A swinging arm of a transport robot consists of two upright steel plates, 8 and 10 mm thick, whose facing sides stand 63 mm apart. One plate carries a drive wheel, the other a caster. Design the piece that joins them for good and makes them turn as one.

Datum is the arm's pivot axis. Your piece is centred 15 mm toward the wheel and 33 mm above it. There each plate offers a square of 42 × 42 mm for piece and joint together. Between the plates, on the pivot, stands a fixed block that is 60 mm wide and 25 mm long and rises 14 mm above the axis. A fixed post, as wide as the block and higher than your piece, has its near face 37.5 mm from the axis toward the wheel. The arm swings 3° each way, can slide 0.5 mm either way along the pivot, and must touch neither.

Wheel and caster twist the piece with 175 Nm at full load, and twice that in a 2 g bump. It works indoors, on dry floors. 800 a year.

Twist calls for a closed section. I use a 30 × 30 × 4 mm square tube of S355, sawn to 63 mm and welded to both plates, so that it also sets the distance between them.

In the bump the shear stress is 350,000 / (2 × 662 mm² × 4 mm) = 66 MPa, against about 205 MPa at yield. A 2 mm wall would bring that to about 115 MPa and leave less for the welds and for bending.

The 30 mm square leaves 6 mm on every side of the 42 mm land for the weld. Its underside lies 18 mm above the pivot, 4 mm over the block, and still clears it by 3.4 mm at 3° of swing. The weld beneath can't use its full 6 mm, though: it would strike the block, whose ends come within 1 mm of the plates. There the fillet gets 3 mm legs, hangs 2 mm down at the block's edge and clears it by 1.4 mm; the other three sides get 4 mm legs. In the bump the 2.1 mm throat of the smaller fillet bears 350,000 / (2 × 869 mm² × 2.1 mm) = 96 MPa, against about 240 MPa allowed. At full swing the tube stays 5 mm from the post, and its weld 2 mm.

The plates close both ends, so a 3 mm hole in the underside lets hot gas out while the second end is welded.

The part in CadQuery (millimetres):

```python
"""Rocker tube. The origin is the tube's centre, 15 mm toward the wheel from the pivot axis and 33 mm above it; x runs along the tube and z up."""

import cadquery as cq

ROCKER_FLANGE = (23, 1)
ROCKER_PLAY = 0.5
ROCKER_POST = (60, 25)
CROSS_TUBE_WALL = 4
CROSS_TUBE_R = 6
CROSS_TUBE_L = ROCKER_POST[0] + 2 * (ROCKER_FLANGE[1] + ROCKER_PLAY)
TUBE = 30
WELD_VENT = 3

length = CROSS_TUBE_L
wall = CROSS_TUBE_WALL
corner = CROSS_TUBE_R

bore = (
    cq.Workplane("XY")
    .box(length, TUBE - 2 * wall, TUBE - 2 * wall)
    .edges("|X")
    .fillet(corner - wall)
)
tube = cq.Workplane("XY").box(length, TUBE, TUBE).edges("|X").fillet(corner).cut(bore)

# in the underside
vent = cq.Workplane("XY", origin=(0, 0, -TUBE / 2)).circle(WELD_VENT / 2).extrude(wall)
tube = tube.cut(vent)

result = tube
```
